A robot's bob of hair is made as two 3 mm ABS shells, front and rear, which meet in an upright plane through the nod axis. Something inside must join them and carry them on the head. Datum: nod axis, mm; x sideways, y rearward.

Inside, the shells are 244 wide at most, and 217 high above the axis. They are open below, with the hem at −69. The head frame offers two upright tabs, front faces at y 20, with 4.5 holes at x ±104, height 47. The front shell goes on first and stays together with your piece. The rear one closes last and has 3.2 holes at x ±117, height −10, and x ±80, height 185.

The front shell's fringe is also held to the head frame, by two screws at height 162. Pushing the hem with 50 N therefore puts about 50 N fore and aft on each tab. One per robot, 100 a year.

The piece has to follow the seam, carry the hair and receive the rear shell. I make it a hoop, 20 mm wide and 3 mm thick, that fits against the inside of both shells and laps the seam by 10 mm each way. It is bonded into the front shell.

It is printed lying on its side, so the whole hoop is only 20 mm high there, with lugs and horns rising from it, and needs no supports. The tab loads then pull across the layers. PETG's layers bond well, and 50 N over a lug of more than 300 mm² is below 0.2 MPa.

Two lugs, 16 mm high, reach inward and back to the tabs at y 20. Each has a 5 mm hole, 8 mm deep, for an M4 heat-set insert, because the hair comes off for service. Four round horns, 16 mm across, reach back to the rear shell's holes, with 2.3 mm pilots for small thread-forming screws.

The part in CadQuery (millimetres):

```python
"""Hair hoop. Glued inside the front half's seam, which it laps; its two lugs carry the hair on the head frame's wings, and the rear half is screwed to its four horns"""

import math
import cadquery as cq

SIDES = (1, -1)  # the robot's left is +x
UP = (0, 0, 1)
PILOT = {2.9: 2.3, 3.5: 2.8}  # for thread-forming screws
WALL = 3
DRAFT = 2
PAINT_T = 0.1
HAIR = ((1240, 0, 110, -80, 104, 2.1, 0), (1312, 0, 119, -101, 117, 2.1, 0), (1371, 0, 123, -115, 123, 2.1, 0),
        (1430, 0, 125, -122, 124, 2.1, 0), (1460, 0, 120, -117, 118, 2.1, 0), (1489, 0, 106, -103, 104, 2.1, 0),
        (1519, 0, 81, -78, 79, 2.1, 0), (1540, 0, 51, -48, 49, 2, 0), (1548, 0, 25, -24, 24, 2, 0), (1550, 0, 5, -5, 5, 2, 0))
NOD_Z = 1330
CURL = (74, 1274)
HAIR_SCREW_AT = ((117, 1320), (80, 1515))
HOOP_W = 20
WING_X = 104
WING_Y = 20
WING_Z = 47
LUG_W = 16
INSERT_D, INSERT_L = 5, 6  # M4 heat-set insert


def sin(angle):
    return math.sin(math.radians(angle))


def cos(angle):
    return math.cos(math.radians(angle))


def tan(angle):
    return math.tan(math.radians(angle))


def lift(z):
    return cq.Location((0, 0, z))


def faired(rows, count):
    """Rows along a fair curve through the given ones, closer together where these are close."""
    chords = [[v - u for u, v in zip(a, b)] for a, b in zip(rows, rows[1:])]
    steps = [math.hypot(c[0], max(map(abs, c[1:5]))) ** 0.6 for c in chords]
    rates = [[v / h for v in c] for c, h in zip(chords, steps)]
    slopes = [rates[0], *([2 * p * q / (p + q) if p * q > 0 else 0 for p, q in zip(a, b)] for a, b in zip(rates, rates[1:])), rates[-1]]
    out = []
    for i in range(count):
        s, k = i * sum(steps) / (count - 1), 0
        while k < len(steps) - 1 and s > steps[k]:
            s, k = s - steps[k], k + 1
        t, h = s / steps[k], steps[k]
        out.append([(1 + 2 * t) * (1 - t) ** 2 * a + t * (1 - t) ** 2 * h * p + t * t * (3 - 2 * t) * b + t * t * (t - 1) * h * q
                    for a, b, p, q in zip(rows[k], rows[k + 1], slopes[k], slopes[k + 1])])
    return out


def spot(row, turn):
    """A point of a row's outline; full sections lean in from their widest line, for draft."""
    z, middle, half, front, rear, n, widest = row
    reach = (abs(cos(turn)) ** n + abs(sin(turn)) ** n) ** (-1 / n)
    y = reach * sin(turn) * (rear - widest if sin(turn) > 0 else widest - front)
    return cq.Vector(middle + reach * cos(turn) * (half - tan(DRAFT) * (n - 2) / 3 * abs(y)), widest + y, z)


def normal(below, row, above, turn):
    return (spot(row, turn + 0.5) - spot(row, turn - 0.5)).cross(spot(above, turn) - spot(below, turn)).normalized()


def skin(rows, inset=0):
    """A solid lofted through the rows, inset from their surface."""
    fine = faired(rows, 40 * len(rows) + 1)
    last = len(fine) - 1
    turns = [90 + 12 * k for k in range(30)]
    wires = []
    for i in range(0, len(fine), 10):
        near = fine[max(i - 1, 0)], fine[i], fine[min(i + 1, last)]
        points = [spot(fine[i], turn) - normal(*near, turn) * inset for turn in turns]
        if i in (0, last):  # flat ends
            middle = sum(p.z for p in points) / len(points)
            points = [cq.Vector(p.x, p.y, middle) for p in points]
        curve = cq.Edge.makeSpline(points, periodic=True, parameters=list(range(31)))
        wires.append(cq.Wire.assembleEdges([curve]))
    return cq.Solid.makeLoft(wires)


def on_skin(rows, x, z):
    """The place on the rear surface at x and z, with its z pointing out."""
    fine = faired(rows, 40 * len(rows) + 1)
    below, above = next((a, b) for a, b in zip(fine, fine[1:]) if b[0] > z)
    row = [a + (b - a) * (z - below[0]) / (above[0] - below[0]) for a, b in zip(below, above)]
    turn, step = 90, 45
    for _ in range(24):
        turn, step = turn + math.copysign(step, spot(row, turn).x - x), step / 2
    way = normal(below, row, above, turn)
    return cq.Location(cq.Plane(spot(row, turn), cq.Vector(UP).cross(way), way))


HAIR_SCREWS = [lift(-NOD_Z) * on_skin(HAIR, s * x, z) * lift(2 * PAINT_T) for x, z in HAIR_SCREW_AT for s in SIDES]


def hair_skin(inset):
    return cq.Workplane(obj=skin(HAIR, inset).moved(lift(-NOD_Z)))


low = CURL[1] - NOD_Z
hoop = (
    cq.Workplane("XY", origin=(0, 0, low))
    .box(300, HOOP_W, 300 - low, centered=(True, True, False))
    .cut(hair_skin(2 * WALL))
)

for screw in HAIR_SCREWS:
    x, _, z = (screw * lift(-5)).toTuple()[0]
    y = screw.toTuple()[0][1]
    horn = cq.Workplane("XZ", origin=(x, -HOOP_W / 2, z)).circle(16 / 2).extrude(-(y + 5 + HOOP_W / 2))
    hoop = hoop.union(horn)

for side in SIDES:
    lug = (
        cq.Workplane("XY")
        .box(2 * LUG_W, WING_Y + HOOP_W / 2, LUG_W, centered=(True, False, True))
        .translate((side * (WING_X + LUG_W / 2), -HOOP_W / 2, WING_Z))
    )
    hoop = hoop.union(lug)

hoop = hoop.intersect(hair_skin(WALL))

for screw in HAIR_SCREWS:
    hoop = hoop.cut(cq.Workplane(cq.Plane(screw)).circle(PILOT[2.9] / 2).extrude(-11))

for side in SIDES:
    bore = cq.Workplane("XZ", origin=(side * WING_X, WING_Y, WING_Z)).circle(INSERT_D / 2).extrude(INSERT_L + 2)
    hoop = hoop.cut(bore)

result = hoop
```
